- Carries an air cylinder's push and pull up to the head that holds a vacuum door.
- Datum: the shaft's lower end, up positive.
- Cylinder rod: holds the shaft in a cross slot 13 mm wide and 5.1 mm high, under two claws 5 mm thick and 9 mm apart. The rod may be 0.5 mm off axis.
- Head: 316L, underside at 151 mm, with a 12 mm socket 7 mm deep; permanently joined.
- Guide bush: 18 mm bore from 72.5 to 148 mm with the door open, and below it a key slot 12 mm wide and 21 mm long, from 60.5 to 72.5 mm. Both sit 40 mm lower on the shaft when shut. The bush must slip off over the lower end.
- Load: 5,000 N push, 4,500 N pull, 60 N sideways at the door.
- Runs dry in air; 120 °C bake; 400 a year.

Since it is welded to a 316L head, the shaft is 316L too. It is turned, ground to 17.92 mm and hard chromed to run dry in the bush. The tenon, its shoulder and the shaft above 148 mm, where the bush ends, are masked and stay bare, as chrome would spoil the weld.

The lower end is a button 5 mm thick, on a neck 8 mm across and 6 mm long. That leaves 0.5 mm each side between the claws. The neck is the weakest section: 5,000 / 50.3 = 99 MPa, against a yield of about 170 MPa. A 0.5 mm crown keeps the contact within the neck's width; bending from an askew rod needs testing.

Two flats, 11.88 mm apart before chroming, stop it turning. They start at the very end, through the button, so the bush can slip off. They run 74 mm, which is 1.5 mm past the key slot with the door open, and end in a 3 mm radius.

At the top a tenon of 11.96 mm centres the head. It is 0.5 mm shorter than the socket, so the shoulder seats first and takes the thrust.

The part in build123d (millimetres):

```python
"""Shaft."""

from math import radians, tan
from build123d import *

END_T = 8
LEAD_IN = 0.5
LEAD_ANGLE = 30
LEAD_L = LEAD_IN / tan(radians(LEAD_ANGLE))
PISTON_T = 20
PAD_H = 5
ROD_SINK = 2
ROD_L = 76
BUTTON_T, BUTTON_CROWN, NECK_D, NECK_L = 5, 0.5, 8, 6
CLAW_T = 5
SPOT_Z = 179.5
SHAFT_SIZE, SHAFT_FLATS_L, RUN_OUT_R = 18, 74, 3
KEY_SLOT_W = 12
SHAFT_D, SHAFT_FLATS = SHAFT_SIZE - 0.08, KEY_SLOT_W - 0.12  # as ground; the chrome adds 0.03
BELLOWS_FOOT = 13.5
BELLOWS_L = 55
SOCKET_D = 12
SOCKET_L = 7
TENON_D, TENON_L = SOCKET_D - 0.04, SOCKET_L - 0.5
PISTON_Z = END_T + PAD_H
ROD_Z = PISTON_Z + PISTON_T - ROD_SINK
SHAFT_Z = ROD_Z + ROD_L - CLAW_T - BUTTON_T
BELLOWS_Z = SPOT_Z + BELLOWS_FOOT
HEAD_Z = BELLOWS_Z + BELLOWS_L
SHAFT_L = HEAD_Z - SHAFT_Z
CUT = Mode.SUBTRACT


def turned(*points, mode=Mode.ADD):
    """Revolves an outline of (diameter, z) points about z."""
    with BuildSketch(Plane.XZ) as section:
        Polygon(*[(d / 2, z) for d, z in points], align=None)
    revolve(section.sketch, Axis.Z, mode=mode)


def ring(bore, d, z, height, mode=Mode.ADD):
    turned((bore, z), (d, z), (d, z + height), (bore, z + height), mode=mode)


with BuildPart() as shaft:
    turned((0, 0), (NECK_D, 0), (SHAFT_D - 2 * LEAD_IN, BUTTON_CROWN), (SHAFT_D, BUTTON_CROWN + LEAD_L),
           (SHAFT_D, SHAFT_L), (0, SHAFT_L))
    ring(NECK_D, SHAFT_D, BUTTON_T, NECK_L, CUT)
    ring(0, TENON_D, SHAFT_L, TENON_L)
    with BuildSketch(Plane.XZ), GridLocations(SHAFT_FLATS + 2 * RUN_OUT_R, 0, 2, 1):
        SlotCenterToCenter(2 * SHAFT_FLATS_L, 2 * RUN_OUT_R, rotation=90)
    extrude(amount=SHAFT_D, both=True, mode=CUT)

result = shaft.part
```
